Design the hub for the driven wheels of an indoor robot, two per robot, twenty a year.

Datum: the spacer face on the axle against which the hub sits; outboard is positive, mm.
- Axle: 15 diameter, ends at 15.5, M6 thread in its end; a 24 mm washer clamps the hub. Parallel key 5 wide, 12 long, from 1.5 to 13.5.
- Tyre: polyurethane, 150 outside and 35 wide, made for a 130 rim. It must stand from -29.5 to 5.5, so that its load falls between the axle's bearings.
- The bearing housing, 40 in diameter, ends at -1.5 and doesn't turn. Hair and threads from the floor should be kept off it.
- Load: up to 190 N, 500 N in knocks; torque 6 N m at peak, both ways.
- Wet-mopped floors.

Because the tyre sits mostly inboard of the hub's seat, the hub becomes a dish that reaches back over the bearing housing. That also shields the housing from most hair. It is round throughout, so I turn it from 6061-T6 bar, with rim, dish and bore in one chucking so that the tyre runs true.

The rim is 130 mm outside and 5 mm thick; the tyre is stretched over it. The web is 5.5 mm, with six 24 mm holes to save weight.

The boss, 32 mm across, is 16 mm long. It holds the whole key and stands 0.5 mm past the axle's end, so the washer clamps the hub and not the axle. Peak torque puts 6 / 0.0075 = 800 N on the key. Over its 7 mm of straight flank, 2 mm high, that is 57 MPa, which aluminium takes. The keyway runs right through, so it can be broached.

The model, in FreeCAD:

```python
"""Wheel hub. z = 0 is the floor of its dish, which covers the axle housing."""

import math

import FreeCAD as App
import Part
from FreeCAD import Vector

WHEEL_W = 35
RIM_D = 130
WHEEL_KEY = (5, 12)
KEY_RISE = 2.3
BEARING = (15, 32, 9)  # 6002-2RS
RIM_BORE = 120
WEB_T = 5.5
BOSS_D = 32
HUB_L = 16
WHEEL_HOLES = (6, 80, 24)


def turned(*outline):
    """A body of revolution about z from its (radius, z) outline."""
    points = [Vector(x, 0, z) for x, z in outline]
    half = Part.Face(Part.makePolygon(points + points[:1]))
    return half.revolve(Vector(0, 0, 0), Vector(0, 0, 1), 360)


def block(x, y, z):
    """A box between the given limits."""
    return Part.makeBox(*(abs(b - a) for a, b in (x, y, z)), Vector(min(x), min(y), min(z)))


HUB_KEYWAY = BEARING[0] / 2 + KEY_RISE

r, bore, back = RIM_D / 2, BEARING[0] / 2, WEB_T - WHEEL_W
hub = turned((bore, 0.5), (bore + 0.5, 0), (RIM_BORE / 2, 0), (RIM_BORE / 2, back), (r - 1, back), (r, back + 1), (r, WEB_T), (BOSS_D / 2, WEB_T), (BOSS_D / 2, HUB_L - 1),
             (BOSS_D / 2 - 1, HUB_L), (bore, HUB_L))
hub = hub.cut(block((0, HUB_KEYWAY), (-WHEEL_KEY[0] / 2, WHEEL_KEY[0] / 2), (0, HUB_L)))
for i in range(WHEEL_HOLES[0]):
    a = 2 * math.pi * i / WHEEL_HOLES[0]
    centre = Vector(WHEEL_HOLES[1] / 2 * math.cos(a), WHEEL_HOLES[1] / 2 * math.sin(a), -1)
    hub = hub.cut(Part.makeCylinder(WHEEL_HOLES[2] / 2, WEB_T + 2, centre))

result = hub.removeSplitter()
Part.show(result)
```
